Wires pass through the middle of a robot joint, inside a motor shaft that spins at up to 2,020 rpm. This tube keeps them off it. It turns with the output and carries the output's encoder ring at its far end.

Measure from the output flange's outer face, positive into the joint. The flange has a 19 mm bore and three M3 threads on a 27 mm circle. The motor shaft's bore is 20 mm. The encoder ring is tapped M18 x 0.5, is 3 mm thick, and its far face belongs at 121.2 mm. A bearing with a 17 mm bore steadies the tube from 121.9 to 125.9 mm. Ring and bearing go on from the far end, after the tube is in.

Plugs on the wires need a 13 mm round hole. The tube carries no torque beyond bearing friction. Make 8,000 a year.

The tube enters from the output side through a 19 mm bore, so nothing behind its flange may be larger than 19 mm. Ring and bearing come from the other end, so the diameters step down toward them: 19 mm, the M18 x 0.5 thread, then a 17 mm journal. The gap to the spinning shaft is 0.5 mm.

A 15 mm bore passes the plugs and leaves 2 mm of wall along the tube and 1 mm at the journal, enough for a piece that carries only its bearing's friction.

It is turned from 6061-T6, drilled through and hard anodised. At 129 mm long and 19 mm across it needs the tailstock. The flange is 34 mm across and 2 mm thick, with three clearance holes for M3. The encoder ring stops on a shoulder behind a 1.1 mm thread relief, which sets its height.

The part in FreeCAD (millimetres):

```python
"""Large cable tube. z runs into the joint from the housing's output face; the output flange's outer face, the brief's datum, lies at z = -7.7."""

import math
import FreeCAD as App
import Part
from FreeCAD import Vector

TOOTH_RELIEF = 0.3  # the output flange's outer face stands back this far from where it meets the next link
SEAM_GAP = 1
FLANGE_T = 12
BRIM_T = 3
BEARING_W = 7
BEARING_SUNK = 3
HUB_LIP = 2
TRACK_T = 3
TRACK_RELIEF = 1.1
STEADY_W = 4
FIT = 0.04  # play of spigots and bonded seats, taken off the spigot or added to the bore
METRIC = {3: (0.5, 3.4, 5.5, 2.5)}

tube, tube_bore, steady = 19, 15, 17
band, plate_t = 14, 3
gear_spline, gear_race = 14, 19
motor_stack, motor_coil = 25, 6.5

mate = -SEAM_GAP - band / 2  # where the output meets the next link
nose = mate + TOOTH_RELIEF  # the output flange's outer face
mouth = nose - 2  # of the cable tube
face = mate + FLANGE_T  # the reducer's output face
race = face + gear_spline  # the reducer's crossed roller bearing begins
seat = race + gear_race + BRIM_T  # its seat in the housing
stack = seat + plate_t + 1.5 + motor_coil
back = stack + motor_stack + motor_coil + 1.5  # inside of the motor's rear wall
bearing = back + BEARING_SUNK
deck = bearing + BEARING_W + HUB_LIP
tracks = deck + 17.5
board = tracks + 1.5


def polar(r, angle):
    return r * math.cos(math.radians(angle)), r * math.sin(math.radians(angle))


def circle_of(pcd, count, start=0):
    return [polar(pcd / 2, start + 360 * k / count) for k in range(count)]


def chamfered(corners):
    """The points of an outline; a third number on a corner is its chamfer."""
    points = []
    for before, corner, after in zip(corners[-1:] + corners, corners, corners[1:] + corners[:1]):
        for other in (before, after) if len(corner) > 2 else ():
            share = corner[2] / math.dist(corner[:2], other[:2])
            points.append(tuple(a + (b - a) * share for a, b in zip(corner[:2], other)))
        if len(corner) == 2:
            points.append(corner)
    return points


def half_section(corners):
    """The section of a round piece, from (radius, z) corners."""
    points = [Vector(r, 0, z) for r, z in chamfered(corners)]
    return Part.Face(Part.makePolygon(points + points[:1]))


def holes(spots, d, z0, z1):
    """Round holes along z, to be subtracted."""
    return [Part.makeCylinder(d / 2, z1 - z0, Vector(x, y, z0)) for x, y in spots]


def cable_tube_profile():
    """The output's encoder ring screws onto its far end, which runs in a bearing in the drive board."""
    journal, end, shoulder = (steady - FIT / 4) / 2, board + STEADY_W, tracks - TRACK_T
    track_thread = tube - 1
    crest, root = track_thread / 2, track_thread / 2 - 0.4
    return [(tube_bore / 2, mouth, 1), (tube / 2 + 7.5, mouth, 0.3), (tube / 2 + 7.5, nose), ((tube - FIT) / 2, nose), ((tube - FIT) / 2, shoulder),
            (root, shoulder), (root, shoulder + TRACK_RELIEF), (crest, shoulder + TRACK_RELIEF), (crest, tracks, 0.3), (journal, tracks), (journal, end, 0.3), (tube_bore / 2, end, 0.3)]


tube_screw_spots = circle_of(tube + 8, 3)

part = half_section(cable_tube_profile()).revolve(Vector(0, 0, 0), Vector(0, 0, 1), 360)
part = part.cut(holes(tube_screw_spots, METRIC[3][1], mouth, nose))

result = part
Part.show(result)
```
